Each door of an air shower has a large window, glazed flush with both faces. A trim on each face hides the joint and holds the edge of the glass. Sizes are in mm from the window's middle.

- Door skin: opening 440 x 1266, corners R46.
- Glass: 436 x 1262, corners R44, level with the skin. Blocks below carry its weight.
- Inside the glass's edge lie a sealant and a spacer, both black, visible for 11 all round. They must not show.
- The trim is bedded on skin and glass in 0.6 of silicone.
- Room: the handle's feet begin 275 to one side, the closer 717 above.
- Wiped daily with 70% isopropanol, by gloved hands that must not catch.
- Two faces on two doors, 400 cabins a year: 1600 pieces.

A flat ring is enough, since the glass stands on its own blocks. I make the ring 28 mm wide, 468 x 1294 mm outside with R60 corners and 412 x 1238 mm inside with R32.

The width comes from what lies beneath. The outer 14 mm bond to the skin, the next 2 mm bridge the gap, and the last 12 mm lie on the glass. That hides the 11 mm of sealant and spacer with 1 mm to spare, but only seen square on. At a slant they still show through the glass, and a slightly wider ring would not cure that, since the spacer's side faces the viewer. Both are black like the ring, so they hardly stand out from it.

The sheet is 0.8 mm aluminium 5052-H32. On its silicone bed it stands only 1.4 mm proud. But the laser leaves square edges, sharp enough to catch a glove, so the front edges, outside and inside, are brushed to a radius of 0.3 mm before coating. It cannot rust where wiping wears an edge. It is powder coated black.

Laser cutting gives the ring in one piece, without corner joints that would collect dirt. It needs no fold and no screw holes.

The model, in build123d:

```python
"""Window bezel."""

from build123d import *

T_DOOR = 0.8
WINDOW_W = 468
WINDOW_H = 1294
WINDOW_R = 60
BEZEL_W = 28


def window(inset):
    """Size of the window's outline so far inside the surround's edge."""
    return WINDOW_W - 2 * inset, WINDOW_H - 2 * inset


def window_band(outer, inner, z0, z1, mode=Mode.ADD):
    """A band round the window, between two insets."""
    with BuildSketch(Plane.XY.offset(z0)) as band:
        RectangleRounded(*window(outer), WINDOW_R - outer)
        RectangleRounded(*window(inner), WINDOW_R - inner, mode=Mode.SUBTRACT)
    extrude(band.sketch, amount=z1 - z0, mode=mode)


with BuildPart() as part:
    window_band(0, BEZEL_W, 0, T_DOOR)
    fillet(part.edges().group_by(Axis.Z)[-1], 0.3)  # front edges, brushed before coating so that no glove catches

result = part.part
```
